Top half of a four-rotor camera drone's housing. Millimetres: x left, y aft, z above the floor, origin amid the rotors. At each rotor, u runs outboard and v across, positive aft.
- Rotors (±123,±123), front left and rear right clockwise from above; u points 45° forward of sideways in front, 33° aft behind.
- Lower shell: seam z 100, 45 mm pods; 2 mm screws from below at pods (−32.5,0), front arms (−43,0), (−124,−7), (−137,19), rear arms (−42.5,0), (−76,−2.4), (−98,9.5). Its 1.1 mm frames cross the front arms at u −52, −66, −80, −94, −108, the rear arms at −52, −64, −76, −88.
- 27 mm gears reach z 117; 6.9 mm propeller stems pass upward; motors, 15.4 inboard, need air.
- Guard roots: 38.2 wide, z 96.5–101.5, from u 4.8; screws (8,±16.7).
- Lamp windows, ends: front (−115,7.8), (−57,3), widths 10.5, 6; rear (−91,7.5), (−48,1.2), widths 8.5, 6.
- Lid screws (0,−30), (±11,68), z 113.5; wiring rises within x ±18, y 12–63. Battery leads pass the back of the centre within x −18 to −9, below z 103.5.
- Landing: 20 N up on one leg's foot, 29 mm outboard of its rotor.
- 30,000 yearly.

Arm tops, pod domes and centre are one ABS moulding, so no joint crosses an arm where the landing load bends it. Walls are 1.2 mm. The arms must work as closed tubes with the lower shell, so tongues 1.2 mm thick hang 2 mm below the seam, inside its walls. Short spigots at the screws locate the two shells.

The domes are flat at z 121, which leaves about 3 mm over the gears inside the wall. A 9 mm hole passes the 6.9 mm stem with 1 mm all round. Four vents in each dome let the downwash in to the motor, and a 3.2 mm hole over the motor's shaft takes a drop of oil.

The guard slots open outward and downward, so the core forms them without slides. The deck at z 113.5 has a 37 x 51 mm opening for the wiring. The sprue stands on this deck, where the lid hides its stump.

CAD program (CadQuery, mm):

```python
"""Upper shell."""

import math
import cadquery as cq

WALL = 1.2
SEAM = 100  # where the shells meet, above the floor
ROTOR = 123  # half the side of the rotor square
FRONT_AIM, REAR_AIM = -45, 33  # the way that the left pods point
SENSES = (-1, 1, -1, 1)  # -1: clockwise from above
NECK, POD_R, POD_TOP = -38, 22.5, 121
POD_ROWS = [(NECK, 11.2, 89.8, 105, 3, 3.6), (-33, 12, 86.4, 105.8, 2.8, 3.2), (-29, 13.5, 83.4, 108.5, 2.5, 2.8), (-24, 16, 80, 114, 2.3, 2.6),
            (-18, 18.8, 77.5, 120, 2.1, 2.3), (-10, 21.3, 76.3, 125.5, 2, 2.1), (POD_R, POD_R, 76, 128, 2, 2)]
VENT_ANGLES, VENT_W, VENT_R, VENT_Z = (-108, -36, 36, 108), 11, 17.5, 110
VENT_TONGUE, VENT_GAP = 9, 2.5  # the downwash enters under and beside the tongue at the back of each vent
MARK_D, POD_MARK_R, MARK_DEPTH = 1.6, 6, 0.3  # one dimple on the clockwise propellers and their pods, two on the others
STEM_HOLE = 9  # the propeller's stem runs clear of the dome, under its hub
NECK_TOP = [(-11, SEAM), (-10.2, 102.4), (-5.5, 104.7), (5.5, 104.7), (10.2, 102.4), (11, SEAM)]
ARM_ROOT = {"front": -170, "rear": -135}
ARM_TOP = {"front": [(-17.5, SEAM), (-15, 111.5), (-6, 113.2), (24, 113.2), (38, 106), (40, SEAM)],
           "rear": [(0, SEAM), (1.3, 106), (7, 110.3), (23, 110.3), (29.8, 106), (31, SEAM)]}
RIDGE_ROOT, RIDGE_TIP = -135, (-54, -11.2, SEAM)  # the wedge on the front arms' leading side
RIDGE_TOP = [(-21.5, SEAM), (-20.7, 106.5), (-12.5, 109.8), (-12.5, SEAM)]
WINDOWS = {"front": ((-115, 7.8), (-57, 3), 10.5, 6), "rear": ((-91, 7.5), (-48, 1.2), 8.5, 6)}  # inner end, outer end, their widths
TAIL = 105
DECK = 113.5
HUB_FOOT = [(19, -47), (33, 0), (33, 22), (25.5, 52), (23, 72), (19, 89)]
HUB_DECK = [(15, -46), (28, 0), (27, 22), (22, 52), (18.5, 72), (13, 85)]
KEEL = 73
GUARD_SLOT = (4.5, 19.3, 96.5, 101.5)  # its back, half width, floor and roof
GUARD_FIX = (8, 16.7)  # beside the leg, where a driver reaches them
MODULE = 0.4
PINION_TEETH = 11
GEAR_TEETH = 66
CENTRES = MODULE * (PINION_TEETH + GEAR_TEETH) / 2
PILOT = 1.6
CLEAR = 2.3
BOSS = 4.6
SPIGOT = 3.6
ARM_SCREWS = {"front": [(-43, 0), (-124, -7), (-137, 19)], "rear": [(-42.5, 0), (-76, -2.4), (-98, 9.5)]}
POD_SCREW = (-32.5, 0)
CANOPY_SCREWS = [(0, -30), (11, 68), (-11, 68)]
ARM_RIBS, RIB_T = {"front": (-52, -66, -80, -94, -108), "rear": (-52, -64, -76, -88)}, 1.1
TONGUES = {"front": (3, 5), "rear": (2, 4)}  # how many, from the neck inward, on the leading and the trailing wall
TONGUE_T, TONGUE_H, TONGUE_PLAY = 1.2, 2, 0.1
BAY_H = 23
BAY_FLOOR = KEEL + WALL
ROOF = BAY_FLOOR + BAY_H + WALL
XT30_H = 5.2
POWER_AT = (-13.5, TAIL, ROOF + 0.4 + XT30_H / 2)
DECK_SPRUE = (0, -8)
DECK_OPENING = (37, 12, 63)
PODS = [cq.Location((sx * ROTOR, sy * ROTOR, 0), (0, 0, 1), aim if sx > 0 else 180 - aim)
        for sx, sy, aim in ((1, -1, FRONT_AIM), (-1, -1, FRONT_AIM), (-1, 1, REAR_AIM), (1, 1, REAR_AIM))]
ARMS = {"front": PODS[0], "rear": PODS[3]}


def both(shape):
    """A shape of the left side, and its mirror image."""
    return [shape, shape.mirror("YZ")]


def pairs(points):
    return [(side * x, *rest) for x, *rest in points for side in (1, -1)]


def across(point):
    """A point of a pod, and its twin on the other side of the arm."""
    return [point, (point[0], -point[1])]


def whole(half):
    """A symmetric outline from its right half."""
    return [*half, *((-x, y) for x, y in reversed(half))]


def inset(points, by, closed=True):
    """A polyline moved to its left, with mitred corners."""
    normals = [cq.Vector(a[1] - b[1], b[0] - a[0], 0).normalized() for a, b in zip(points, [*points[1:], points[0]])]
    if not closed:
        normals = [*normals[:-1], normals[-2], normals[0]]
    moved = [cq.Vector(p[0], p[1], 0) + (normals[k - 1] + normals[k]) * (by / (1 + normals[k - 1].dot(normals[k]))) for k, p in enumerate(points)]
    return [(p.x, p.y) for p in moved]


def ring(points, z):
    return cq.Wire.makePolygon([cq.Vector(x, y, z) for x, y in points], close=True)


def prism(points, z0, z1, draft=1.0):
    """An anticlockwise outline at z0, drawn to z1 with draft."""
    return cq.Solid.makeLoft([ring(points, z0), ring(inset(points, abs(z1 - z0) * math.tan(math.radians(draft))), z1)], True)


def oblong(x0, x1, y0, y1):
    return [(x0, y0), (x1, y0), (x1, y1), (x0, y1)]


def slab(x0, x1, y0, y1, z0, z1):
    return cq.Solid.makeBox(x1 - x0, y1 - y0, z1 - z0, cq.Vector(x0, y0, z0))


def peg(x, y, z0, z1, d, draft=0.6):
    """A boss or a cored hole of diameter d at z0 that narrows toward z1."""
    length = abs(z1 - z0)
    return cq.Solid.makeCone(d / 2, d / 2 - length * math.tan(math.radians(draft)), length, cq.Vector(x, y, z0), cq.Vector(0, 0, z1 - z0))


def turn(angle):
    return cq.Location((0, 0, 0), (0, 0, 1), angle)


def spot(place, *point):
    """A point of a pod, in the product's frame."""
    return (place * cq.Location(cq.Vector(*point))).toTuple()[0]


def section(x, y0, y1, z1, n_top, mid, slope):
    """The upper half of a superellipse across X, which leans in from its widest line at mid by slope."""
    y, half, high = (y0 + y1) / 2, (y1 - y0) / 2, z1 - mid
    lean = min(slope * abs(high), 0.6 * half)
    turns = [k * math.pi / 400 for k in range(401)]
    rise = [abs(math.sin(t)) ** (2 / n_top) if 0 < k < 400 else 0 for k, t in enumerate(turns)]
    fine = [cq.Vector(x, y + (half - lean * r) * math.copysign(abs(math.cos(t)) ** (2 / n_top), math.cos(t)), mid + high * r) for t, r in zip(turns, rise)]
    run = [0]
    for a, b in zip(fine, fine[1:]):
        run.append(run[-1] + (b - a).Length)
    points = [fine[0]]
    for k in range(1, 12):
        s = run[-1] * k / 12
        i = sum(r <= s for r in run) - 1
        points.append(fine[i] + (fine[i + 1] - fine[i]) * ((s - run[i]) / (run[i + 1] - run[i])))
    points.append(fine[-1])
    ways = [cq.Vector(0, -lean, way * high).normalized() * (run[-1] / 12) for way in (1, -1)]
    return cq.Wire.assembleEdges([cq.Edge.makeSpline(points, tangents=ways, parameters=list(range(13)), scale=False),
                                  cq.Edge.makeLine(cq.Vector(x, y0, mid), cq.Vector(x, y1, mid))])


def domed(row, depth):
    """Rows that close an end over depth."""
    x, y0, y1, z0, z1, n_top, n_low, mid = row
    return [(x + depth * (1 - math.sqrt(1 - f * f)), y0 * f, y1 * f, mid + (z0 - mid) * f, mid + (z1 - mid) * f, n_top, n_low, mid)
            for f in (0.12, 0.2, 0.3, 0.4, 0.5, 0.6, 0.7, 0.8, 0.87, 0.93, 0.97, 0.99, 1)]


def even(rows, count):
    """Rows at even steps, on curves that pass through the given ones and never overshoot them."""
    steps = [math.hypot(b[0] - a[0], max(abs(v - u) for u, v in zip(a[1:5], b[1:5]))) for a, b in zip(rows, rows[1:])]
    rates = [[(v - u) / h for u, v in zip(a, b)] for a, b, h in zip(rows, rows[1:], steps)]
    slopes = [rates[0], *([2 * p * q / (p + q) if p * q > 0 else 0 for p, q in zip(a, b)] for a, b in zip(rates, rates[1:])), rates[-1]]
    out = []
    for i in range(count):
        s, k = i * sum(steps) / (count - 1), 0
        while k < len(steps) - 1 and s > steps[k]:
            s, k = s - steps[k], k + 1
        t, h = s / steps[k], steps[k]
        out.append([(1 + 2 * t) * (1 - t) ** 2 * a + t * (1 - t) ** 2 * h * p + t * t * (3 - 2 * t) * b + t * t * (t - 1) * h * q
                    for a, b, p, q in zip(rows[k], rows[k + 1], slopes[k], slopes[k + 1])])
    return out


def hollowed(rows, wall):
    """The rows of the room inside a wall."""
    near = [(rows[max(k - 1, 0)], rows[min(k + 1, len(rows) - 1)]) for k in range(len(rows))]
    return [(r[0], *(r[i] + wall * math.hypot(1, (b[i] - a[i]) / (b[0] - a[0])) * (1 if i % 2 else -1) for i in range(1, 5)), *r[5:]) for r, (a, b) in zip(rows, near)]


def half_body(rows, past):
    """The upper half of a smooth solid through rows; a room reaches past the widest line."""
    near = [(rows[max(k - 1, 0)], rows[min(k + 1, len(rows) - 1)]) for k in range(len(rows))]
    steep = [min(math.hypot(1, (b[2] - a[2]) / (b[0] - a[0])), 4) for a, b in near]
    return cq.Solid.makeLoft([section(x, y0, y1, z1, n_top, mid - past, math.tan(math.radians(1.5)) * s)
                              for (x, y0, y1, _, z1, n_top, _, mid), s in zip(rows, steep)])


def pod_form(wall=0.0):
    """The dome of a pod; with a wall, the room inside it."""
    first, *middle, last = hollowed([(u, -w, w, z0, z1, a, b, SEAM) for u, w, z0, z1, a, b in POD_ROWS], wall)
    rows = even([(first[0] - bool(wall), *first[1:]), *middle, *domed((last[0] - wall, *last[1:]), wall - POD_R)[::-1]], 20)
    return half_body(rows, int(bool(wall))).cut(slab(-60, 60, -60, 60, POD_TOP - wall, POD_TOP + 20))


def arm_section(u, points, wall):
    """Upright sides, rounded shoulders and a flat between them."""
    p = [cq.Vector(u, v, z) for v, z in inset(points, -wall, closed=False)]
    for end, beside in ((0, 1), (5, 4)):
        p[end] = p[end] + (p[beside] - p[end]) * ((SEAM - bool(wall) - p[end].z) / (p[beside].z - p[end].z))
    line = cq.Edge.makeLine
    shoulder = lambda a, b: cq.Edge.makeThreePointArc(a, (a + b) * 0.5 + cq.Vector(0, 0, 0.22 * abs(a.z - b.z)), b)
    return cq.Wire.assembleEdges([line(p[0], p[1]), shoulder(p[1], p[2]), line(p[2], p[3]), shoulder(p[3], p[4]), line(p[4], p[5]), line(p[5], p[0])])


def ridge():
    """The wedge, from its root to its tip."""
    base = [cq.Vector(RIDGE_ROOT, v, z) for v, z in RIDGE_TOP]
    tip = cq.Vector(*RIDGE_TIP)
    outlines = [base, *([a, b, tip] for a, b in zip(base, [*base[1:], base[0]]))]
    faces = [cq.Face.makeFromWires(cq.Wire.makePolygon(outline, close=True)) for outline in outlines]
    return cq.Solid.makeSolid(cq.Shell.makeShell(faces))


def arm_form(which, wall=0.0):
    """The top of a left arm; with a wall, the room inside it."""
    arm = cq.Solid.makeLoft([arm_section(ARM_ROOT[which], ARM_TOP[which], wall), arm_section(NECK - WALL / 2 * bool(wall), NECK_TOP, wall)], True)
    if which == "front":
        arm = arm.fuse(ridge().moved(cq.Location(cq.Vector(0, 1.1 * wall, -wall)))).clean()
    return arm.moved(ARMS[which])


def hub_form(wall=0.0):
    """The centre of the upper shell."""
    return cq.Solid.makeLoft([ring(inset(whole(HUB_FOOT), wall), SEAM - bool(wall)), ring(inset(whole(HUB_DECK), wall), DECK - wall)], True)


def window_length(which):
    return math.dist(*WINDOWS[which][:2])


def window_place(which):
    """On the flat of a left arm's top, at the window's inner end, with X along the window; in the pod's frame."""
    height = lambda u: NECK_TOP[2][1] + (ARM_TOP[which][2][1] - NECK_TOP[2][1]) * (u - NECK) / (ARM_ROOT[which] - NECK)
    a, b = (cq.Vector(u, v, height(u)) for u, v in WINDOWS[which][:2])
    return cq.Location(cq.Plane(a, b - a, cq.Vector(height(0) - height(1), 0, 1)))


def window_plate(which, grow, z0, z1, ends=0.0):
    """A window's outline, grown all round and at its ends."""
    wide, narrow = (w / 2 + grow for w in WINDOWS[which][2:])
    x0, x1 = -grow - ends, window_length(which) + grow + ends
    return (
        cq.Workplane("XY", origin=(0, 0, z0))
        .polyline([(x0, -wide), (x1, -narrow), (x1, narrow), (x0, wide)])
        .close()
        .extrude(z1 - z0)
        .edges("|Z")
        .fillet(2.4 + grow)
    )


SHELL_SCREWS = pairs([spot(ARMS[which], *p, 0)[:2] for which in ARMS for p in ARM_SCREWS[which]])
POD_SCREWS = [spot(pod, *POD_SCREW, 0)[:2] for pod in PODS]
GUARD_SCREWS = [spot(pod, *p, 0)[:2] for pod in PODS for p in across(GUARD_FIX)]


def spigot(x, y):
    return peg(x, y, SEAM + 0.5, SEAM - 1.5, SPIGOT)


def guard_slot():
    back, half, floor, roof = GUARD_SLOT
    return slab(back, 30, -half, half, floor, roof)


def vents():
    """The pockets round a dome."""
    pocket = prism(oblong(VENT_R, 28, -VENT_W / 2, VENT_W / 2), VENT_Z, POD_TOP + 2, -2)
    return [pocket.moved(turn(angle)) for angle in VENT_ANGLES]


def marks(sense, z, radius):
    """The dimples that pair a propeller with its pod."""
    return [peg(0, radius, z, z - MARK_DEPTH, MARK_D, 30).moved(turn(angle)) for angle in ((0,) if sense < 0 else (-15, 15))]


def pod_room(wall):
    """The room in a dome; a frame with a throat stiffens the neck."""
    half = [(8.8, SEAM - 0.8), (8, 101.5), (4.5, 102.7)]
    throat = cq.Workplane("YZ", origin=(NECK - 2, 0, 0)).polyline(whole(half)).close().extrude(4)
    return pod_form(wall).cut(slab(-60, NECK + WALL / 2, -60, 60, 60, 160)).fuse(throat.val()).clean()


def upper_form(wall=0.0):
    """Four arm tops with their domes round a raised centre; with a wall, the room under them."""
    centre = prism(inset(whole(HUB_DECK), 3), SEAM - 5, DECK + 5, 0)
    arms = [max(arm_form(which, wall).cut(centre).Solids(), key=lambda s: s.Volume()) for which in ARMS]
    dome = pod_room(wall) if wall else pod_form()
    return hub_form(wall).fuse(*(side for arm in arms for side in both(arm)), *(dome.moved(pod) for pod in PODS)).clean()


def along_wall(which, side, levels):
    """A strip along a left arm's leading (side -1) or trailing wall. levels: z, its two ends, and its two faces, measured in from the seam."""
    neck, root = (points[0 if side < 0 else -1][0] for points in (NECK_TOP, ARM_TOP[which]))
    at = lambda u, deep: (u, neck + (root - neck) * (u - NECK) / (ARM_ROOT[which] - NECK) - side * deep)
    strip = cq.Solid.makeLoft([ring([at(u0, near), at(u1, near), at(u1, far), at(u0, far)], z) for z, u0, u1, near, far in levels], True)
    return strip.moved(ARMS[which])


def arm_tongues():
    """The ledges under the arms' shoulders, and the tongues that hang from them."""
    ledges, tongues, gap, near = [], [], RIB_T / 2 + TONGUE_PLAY / 2, WALL + TONGUE_PLAY
    far = lambda z: near + TONGUE_T + (z - SEAM) * math.tan(math.radians(1))
    for which in ARMS:
        for side, count in zip((-1, 1), TONGUES[which]):
            frames = (NECK - 0.1, *ARM_RIBS[which][:count])
            ledges += both(along_wall(which, side, [(SEAM - 2, NECK, frames[-1], -1, far(SEAM - 2)), (DECK, NECK, frames[-1] - 0.3, -1, far(DECK))]))
            for u0, u1 in zip(frames, frames[1:]):
                tongues += both(along_wall(which, side, [(SEAM, u0 - gap, u1 + gap, near, far(SEAM)), (SEAM - TONGUE_H, u0 - gap - 0.1, u1 + gap + 0.1, near + 0.3, far(SEAM - TONGUE_H))]))
    return ledges, tongues


def lead_notch():
    """The battery leads pass the back of the upper shell's centre."""
    return prism(oblong(POWER_AT[0] - 5, POWER_AT[0] + 5, 82, 92), SEAM - 1, SEAM + 5, 3)


ledges, tongues = arm_tongues()
vent_tongue = prism(oblong(VENT_R - WALL, VENT_R + 1, -VENT_TONGUE / 2, VENT_TONGUE / 2), VENT_Z + VENT_GAP, POD_TOP, -2)

room = upper_form(WALL)
room = room.cut(*ledges, *(vent_tongue.moved(pod * turn(angle)) for pod in PODS for angle in VENT_ANGLES)).clean()
room = room.cut(*(peg(x, y, DECK, SEAM - 2, BOSS + 0.3) for x, y in (*SHELL_SCREWS, *POD_SCREWS))).clean()
room = room.cut(*(peg(x, y, POD_TOP, SEAM - 2, BOSS + 0.3) for x, y in GUARD_SCREWS)).clean()

shell = upper_form().cut(room).clean()
shell = shell.fuse(*tongues, *(spigot(x, y) for x, y in (*SHELL_SCREWS, *POD_SCREWS))).clean()
shell = shell.fuse(peg(*DECK_SPRUE, DECK - 0.5, POD_TOP, 4)).clean()  # what stays of the sprue, under the canopy

holes = [peg(x, y, SEAM - 1.5, SEAM + (3.8 if abs(x) > 55 else 6), PILOT) for x, y in (*SHELL_SCREWS, *POD_SCREWS)]
holes += [peg(x, y, GUARD_SLOT[3], SEAM + 11.5, PILOT) for x, y in GUARD_SCREWS]
for pod, sense in zip(PODS, SENSES):
    bores = [cq.Solid.makeCylinder(d / 2, 4, cq.Vector(u, 0, POD_TOP - 4)) for u, d in ((0, STEM_HOLE), (-CENTRES, 3.2))]  # the propeller's stem; oil hole over the motor's shaft
    holes += [cut.moved(pod) for cut in (*vents(), guard_slot(), *bores, *marks(sense, POD_TOP, POD_MARK_R))]
shell = shell.cut(*holes).clean()

for which in ARMS:
    place = ARMS[which] * window_place(which)
    panel = window_plate(which, 2.6, -0.3, 1, 5).cut(window_plate(which, 2, -1, 2, 5)).val()
    window = window_plate(which, 0.15, -WALL - 0.5, 1).val()
    shell = shell.cut(*both(panel.moved(place)), *both(window.moved(place))).clean()  # panel line and window

width, front, back = DECK_OPENING
deck = cq.Workplane("XY", origin=(0, 0, DECK - WALL - 0.2))
opening = deck.center(0, (front + back) / 2).rect(width, back - front).extrude(3).edges("|Z").fillet(6)  # opening for the wiring
screws = cq.Workplane("XY", origin=(0, 0, DECK - WALL - 0.2)).pushPoints(CANOPY_SCREWS).circle(CLEAR / 2).extrude(3)

result = cq.Workplane(obj=shell).cut(opening).cut(screws).cut(lead_notch())
```
